First bone of an animatronic thumb. A rope at its root curls it by 75°, and a link from the fork bends the next segment.

Datum: middle of the knuckle axis (x), with the thumb open along z, y to its back.

- Fork: cheeks 12.4 apart, 4 mm axle, floor 11.5 from the axis. A bush, 5.5 outside, fills x 0 to 6.
- Rope: 0.9 mm, in the plane x 2.7 at radius 8.45, with a 2 × 3 copper sleeve at its middle. Closing pull 140 N; the other half opens the thumb.
- Fixed 2.5 mm pin through the whole width at y 3.6, z 4.3. The link turns on it.
- Fixed 2 mm stop pin at y −5.1, z −3.6, from the +x cheek in to x 4.
- Link and end segment: both 3.6 thick, x −4.3 to −0.7. The end segment turns on a 2 mm pin at z 38.

Stops belong 1.5° past each end of the curl.

The hub is a pulley, 18 mm across and 12 mm wide, with 0.2 mm to each cheek. The rope's groove is 1.2 mm wide with its floor at radius 8. At 140 N it turns the thumb with 140 N × 8.45 mm = 1.2 N m.

The sleeve sits in a 2.1 mm seat on the rope's own radius, under a small lug. The closing pull draws it onto the seat's floor, and an M2.5 set screw holds it against the opening half, so the strands are never pinched.

Link and end segment share a 3.8 mm slot, cut from both sides, with ends of 16 mm radius. A 32 mm slitting saw cuts the palm side. It can't cut the back: there the slot goes 12.2 mm deep into the hub, which leaves 3.8 mm from the saw's centre to the hub, less than the radius of its 8 mm bore. The back must be milled along the same arc, with a 3 mm end mill of 13 mm reach. The fixed 2.5 mm pin passes through a curved slot 3 mm wide, whose ends are the hard stops. A second, shallow slot meets the 2 mm pin just after.

The shank narrows to 7 mm. An eye beyond the joint stays empty. It is milled from 7075-T6, since the webs round slots and bush are thin.

The part in build123d (millimetres):

```python
"""Thumb base segment."""

from functools import cache
from math import asin, atan2, cos, degrees, dist, hypot, pi, radians, sin
from build123d import *

CURL_RANGE = 90
THUMB_CURL_RANGE = 75
OVERRUN = 1.5
BASE_THUMB = 38
HUB_R, HUB_HALF = 9, 6
SLOT_X = (-4.4, -0.6)  # the slot that holds link and end segment
SHANK_X = 1  # the shank's face on the pulley side
GROOVE_X, GROOVE_W, GROOVE_R = 2.7, 1.2, 8
WIRE_D = 0.9
WIRE_R = GROOVE_R + WIRE_D / 2
LUG_AT, LUG_R = 11, 2.75
SLEEVE_L = 3
SLEEVE_SEAT = 2.1
SLEEVE_Y = 1
SET_TAP_DEEP = 3.7
SET_DRILL_DEEP = 4.4
SAW_R = 16  # the slot's ends are arcs of this radius
SLOT_FLOOR, SLOT_ROOF, HUB_WEB = -3.2, 2.7, -6
SLOT_BACK_SHORT, SLOT_PALM_FROM, THUMB_SAW = 26, 30, (15, 26, 12)  # where the cuts stop
ANCHOR = (5.6, -40)
THUMB_HORN = (10, -33)
STOP = (6.2, 125)
STOP_W, STOP_DEEP, SLOT_PLAY = 2.5, 2.6, 0.25
PIN_D = 2
ANCHOR_D = 2.5
AXLE_D = 4
BUSH_D = 5.5
BUSH_L = 6
SHOULDER_D = 2.8
PLAY = 0.05
LEAD_IN = 0.3
PIN_LEAD_IN = 0.2
UP = (Align.CENTER, Align.CENTER, Align.MIN)
DOWN = (Align.CENTER, Align.CENTER, Align.MAX)


def polar(radius, angle):
    """y and z of a pin in a digit's frame."""
    return -radius * sin(radians(angle)), radius * cos(radians(angle))


def side(x):
    """The sketch plane (y, z) at x; it faces +x."""
    return Plane.YZ.offset(x)


def aim(at, way):
    """The place of a screw, pin or hole: its origin, and the way that its head looks."""
    return Plane(origin=at, z_dir=way).location


def belt(*wheels):
    """The face inside a belt laid anticlockwise round circles (u, v, radius); radius 0 is a corner, a negative one a hollow."""
    normals = [atan2(b[1] - a[1], b[0] - a[0]) - pi / 2 + asin((a[2] - b[2]) / dist(a[:2], b[:2])) for a, b in zip(wheels, wheels[1:] + wheels[:1])]
    rim = lambda wheel, normal: (wheel[0] + wheel[2] * cos(normal), wheel[1] + wheel[2] * sin(normal))
    with BuildSketch() as face:
        with BuildLine():
            for k, wheel in enumerate(wheels):
                enter, leave = normals[k - 1], normals[k]
                sweep = (leave - enter) % (2 * pi) if wheel[2] > 0 else -((enter - leave) % (2 * pi))
                if wheel[2]:
                    ThreePointArc(rim(wheel, enter), rim(wheel, enter + sweep / 2), rim(wheel, leave))
                Line(rim(wheel, leave), rim(wheels[(k + 1) % len(wheels)], leave))
        make_face()
    return face.sketch


def arc_slot(radius, start, end, width):
    """A curved slot about the knuckle, between two digit angles."""
    with BuildSketch() as slot:
        with BuildLine(mode=Mode.PRIVATE) as line:
            CenterArc((0, 0), radius, 90 + start, end - start)
        SlotArc(line.edges()[0], width)
    return slot.sketch


def lead_in_hole(d, depth=None):
    """A seat whose mouth is chamfered."""
    CounterSinkHole(d / 2, d / 2 + LEAD_IN, depth, counter_sink_angle=90)


def pin_hole(d, depth=None):
    """A reamed hole with a lead-in for its pin."""
    CounterSinkHole(d / 2, d / 2 + PIN_LEAD_IN, depth, counter_sink_angle=90)


HUB_SLEEVE = aim((GROOVE_X, SLEEVE_Y - SLEEVE_L / 2, WIRE_R), (0, 1, 0))


def saw_cuts(length):
    """The centre lines of the slot's cuts (y, z to y, z): from the back, which is milled, then the saw's from the palm side, and its shallow cut in the hub."""
    back_to, palm_from, run_on = THUMB_SAW if length == BASE_THUMB else (length - SLOT_BACK_SHORT, SLOT_PALM_FROM, 0)
    return [((SLOT_FLOOR + SAW_R, -HUB_R), (SLOT_FLOOR + SAW_R, back_to)),
            ((SLOT_ROOF - SAW_R, palm_from), (SLOT_ROOF - SAW_R, length + run_on)),
            ((HUB_WEB - SAW_R, -HUB_R), (HUB_WEB - SAW_R, HUB_R))]


def curl_range(length):
    return THUMB_CURL_RANGE if length == BASE_THUMB else CURL_RANGE


def anchor_slot(length):
    """The anchor pin, which both cheeks carry, meets its ends: they are the knuckle's stops."""
    margin = OVERRUN - degrees(SLOT_PLAY / ANCHOR[0])
    return arc_slot(ANCHOR[0], ANCHOR[1] - curl_range(length) - margin, ANCHOR[1] + margin, ANCHOR_D + 2 * SLOT_PLAY)


def base_segment(length, horn, horn_r, horn_hole):
    horn_y, horn_z = polar(*horn)
    with BuildPart() as segment:
        with BuildSketch(side(-HUB_HALF)) as profile:
            add(belt((-0.3, 0, 3.8), (18.4, length - 7, -14), (horn_y, length + horn_z, horn_r), (-0.8, length - 2, 5.2)))
            Circle(HUB_R)
            fillet(profile.vertices().filter_by(lambda v: abs(hypot(v.X, v.Y) - HUB_R) < 0.01 and v.Y > 1), 7)
        extrude(amount=HUB_HALF + SHANK_X)
        with BuildSketch(side(SHANK_X)) as lug:
            add(belt((0, 0, LUG_R), (0, LUG_AT, LUG_R)))
            Circle(HUB_R)
            fillet(lug.vertices().filter_by(lambda v: abs(hypot(v.X, v.Y) - HUB_R) < 0.01 and v.Y > 1), 2.2)
        extrude(amount=HUB_HALF - SHANK_X)
        with BuildSketch(side(GROOVE_X - GROOVE_W / 2)):  # the wire's groove runs on under the lug
            Circle(LUG_AT + 2 * LUG_R)
            Circle(GROOVE_R, mode=Mode.SUBTRACT)
        extrude(amount=GROOVE_W, mode=Mode.SUBTRACT)
        for start, end in saw_cuts(length):
            extrude(side(SLOT_X[0]) * belt((*start, SAW_R), (*end, SAW_R)), SLOT_X[1] - SLOT_X[0], mode=Mode.SUBTRACT)
        extrude(side(-HUB_HALF) * anchor_slot(length), 2 * HUB_HALF, mode=Mode.SUBTRACT)
        extrude(side(HUB_HALF) * arc_slot(STOP[0], STOP[1] - curl_range(length) - OVERRUN, STOP[1] + OVERRUN, STOP_W), -STOP_DEEP, mode=Mode.SUBTRACT)  # a second stop, just behind the first
        with Locations(side(HUB_HALF)):
            lead_in_hole(BUSH_D, BUSH_L)
            Hole(AXLE_D / 2 + PLAY)
            with Locations((SLEEVE_Y, WIRE_R)):
                Cylinder(2.5 / 2, SET_TAP_DEEP, align=DOWN, mode=Mode.SUBTRACT)  # M2.5
                Cylinder(2.05 / 2, SET_DRILL_DEEP, align=DOWN, mode=Mode.SUBTRACT)
            with Locations((horn_y, length + horn_z)):
                Hole(horn_hole / 2)
        with Locations(side(SHANK_X) * Pos(0, length)):
            pin_hole(PIN_D)
        with Locations(HUB_SLEEVE):  # the closing wire pulls the sleeve onto this seat's floor; the set screw holds it against the opening wire
            Cylinder(SLEEVE_SEAT / 2, HUB_R, align=UP, mode=Mode.SUBTRACT)
    return segment.part


@cache
def make_thumb_base_segment():
    return base_segment(BASE_THUMB, THUMB_HORN, 3, SHOULDER_D)  # its eye stays empty


result = make_thumb_base_segment()
```
